- Joins a servo to the drive head of a moving carriage, round a shaft coupling.
- Datum: the head's side face on the shaft's axis; z outward.
- Head: centring recess of diameter 48, 2.2 deep; M4 threads on a 49.5 square. Four screw heads lie in the recess's rim on a 47 x 27 rectangle.
- Input shaft: diameter 12, ending at z 33.
- Servo: pilot 50 x 3, four M5 screws on a 70 circle, shaft 30 long, mass 1.3 kg, peak torque 3.8 N m.
- Coupling: diameter 30, needs 10 between the shaft ends. Its clamp screws, at z 22 and 54, are tightened after the motor is on.
- The carriage's top lies 37 below the axis.
- 400 a year.

The length follows from the shafts: 33 + 10 + 30 = 73 mm. Square 6061-T6 bar, 62 mm across, covers the servo's face and stays 6 mm above the carriage. It is milled at both ends first, then from two sides.

Cutting away the four corners between foot and flange leaves four bars, 22 mm wide and at least 6.7 mm thick. The openings run from z 12 to 63, so a key reaches both coupling screws. They also let in the M4 foot screws. These stand in line with the servo's M5 holes, because a 70 mm circle is a 49.5 mm square, so a straight driver reaches them through the flange.

The 10 mm flange gives the M5 screws nearly two diameters of thread. Its pilot bore is 4 mm deep, so the servo seats on its face. The foot's 48 mm spigot is notched to clear the four screw heads.

The model, in CadQuery:

```python
"""Motor bracket. Its foot lies on z = 0; the far face is the 60 mm servo's: pilot 50, four M5 on a 70 circle."""

import math
import cadquery as cq

CLEARANCE = {3: 3.4, 4: 4.5, 5: 5.5, 6: 6.6}
LEAD_IN = 0.5
EDGE_BREAK = 0.3
LABEL_L, LABEL_W, LABEL_DEPTH = 27, 9, 0.8  # plain recess for the maker's badge
COVER_SCREWS = (27, 47)
SPIGOT_PLAY = 0.02
COVER_SCREW_BORE = 8.4
DISH_D = 48
BRACKET_W, BRACKET_L, BRACKET_CORNER, BRACKET_BORE = 62, 73, 4, 47
BRACKET_FOOT_T, BRACKET_FLANGE_T, BAR_W, BAR_R = 12, 10, 22, 3.5
BRACKET_SPIGOT_L, BRACKET_FOOT_BORE, PILOT_DEPTH = 2, 42, 4
PILOT_D = 50
MOTOR_PCD = 70
BRACKET_SCREWS = MOTOR_PCD / math.sqrt(2)

BAR_L = BRACKET_L - BRACKET_FOOT_T - BRACKET_FLANGE_T
BAR_MID = BRACKET_FOOT_T + BAR_L / 2

spigot = (
    cq.Workplane("XY")
    .circle((DISH_D - SPIGOT_PLAY) / 2)
    .extrude(-BRACKET_SPIGOT_L)
    .faces("<Z")
    .edges()
    .chamfer(EDGE_BREAK)
)
# the spigot clears the cover's screws
cover_screws = (
    cq.Workplane("XY")
    .rarray(*COVER_SCREWS[::-1], 2, 2)
    .circle(COVER_SCREW_BORE / 2)
    .extrude(-BRACKET_SPIGOT_L)
)

bracket = (
    cq.Workplane("XY")
    .rect(BRACKET_W, BRACKET_W)
    .extrude(BRACKET_L)
    .edges("|Z")
    .chamfer(BRACKET_CORNER)
    .union(spigot.cut(cover_screws))
    .faces(">Z")
    .workplane(origin=(0, 0, BRACKET_L))
    .cboreHole(BRACKET_FOOT_BORE, PILOT_D, PILOT_DEPTH)
    .faces(">Z")
    .edges("%CIRCLE")
    .chamfer(LEAD_IN)
)

bore = (
    cq.Workplane("XY", origin=(0, 0, BRACKET_FOOT_T))
    .circle(BRACKET_BORE / 2)
    .extrude(BRACKET_L - BRACKET_FOOT_T)
)
motor_screws = (
    cq.Workplane("XY", origin=(0, 0, BRACKET_L))
    .rarray(BRACKET_SCREWS, BRACKET_SCREWS, 2, 2)
    .circle(5 / 2)
    .extrude(-BRACKET_FLANGE_T)
)
bracket = bracket.cut(bore).cut(motor_screws)

# four corner windows leave four bars
windows = (
    cq.Workplane("YZ", origin=(BAR_W / 2, 0, BAR_MID))
    .pushPoints([(-(BAR_W + BRACKET_W) / 2, 0), ((BAR_W + BRACKET_W) / 2, 0)])
    .rect(BRACKET_W, BAR_L)
    .extrude(BRACKET_W)
    .edges("|X")
    .fillet(BAR_R)
)
bracket = bracket.cut(windows).cut(windows.mirror("YZ"))

foot_screws = (
    cq.Workplane("XY")
    .rarray(BRACKET_SCREWS, BRACKET_SCREWS, 2, 2)
    .circle(CLEARANCE[4] / 2)
    .extrude(BRACKET_FOOT_T)
)
label = (
    cq.Workplane("YZ", origin=(BRACKET_W / 2, 0, BAR_MID))
    .slot2D(LABEL_L, LABEL_W, 90)
    .extrude(-LABEL_DEPTH)
)

result = bracket.cut(foot_screws).cut(label)
```
